The sheet skirt round our warehouse vehicle needs something solid to screw to along its lower edge, once at the front and once at the rear. Take the middle of the base plate's end edge, at its top face, as datum. The plate is 6.35 mm steel and its end edge is straight for 292 mm each way. The skirt's inner face stands 1.5 mm outside that edge. Its three M5 x 10 screws come in level, 6 mm above the plate, at the middle and 228 mm to each side, through 1.9 mm sheet. A sheet floor passes 14 mm above the plate. The joint sees knocks from feet and pallets, and the skirt comes off for service. Dry indoor use; 600 a year.

Three threads in one line, close to a plate edge, suit a single bar better than three separate blocks, because one bar keeps them in line. I saw it from 12 mm square S235, which welds to the base plate without preparation. At 12 mm high it puts the screws at mid-height, 6 mm above the plate, and leaves 2 mm under the sheet floor.

The bar is 490 mm long, so the outer threads sit 17 mm from its ends. The M5 holes go right through. After the 1.9 mm skirt, a 10 mm screw has about 8 mm in the thread, well over its own diameter. The bar is set 1.5 mm over the plate's edge, so the skirt pulls up flat against it and not against the plate.

The model, in CadQuery:

```python
"""End lug, along x from the middle of its end face, z up, the skirt toward -y. The datum on the plate's edge lies at (245, -4.5, -6)."""

import cadquery as cq

FRONT_SCREW_XS = (-228, 0, 228)
END_LUG = (12, 12)
FRONT_LUG_L = 490

FRONT_LUG_TAPS = [(5, [(FRONT_LUG_L / 2 + x, 0) for x in FRONT_SCREW_XS])]

depth, height = END_LUG
result = cq.Workplane("XY").box(FRONT_LUG_L, depth, height, centered=(False, True, True))
for d, spots in FRONT_LUG_TAPS:
    result = result.faces("<Y").workplane(origin=(0, 0, 0)).pushPoints(spots).hole(d)
```
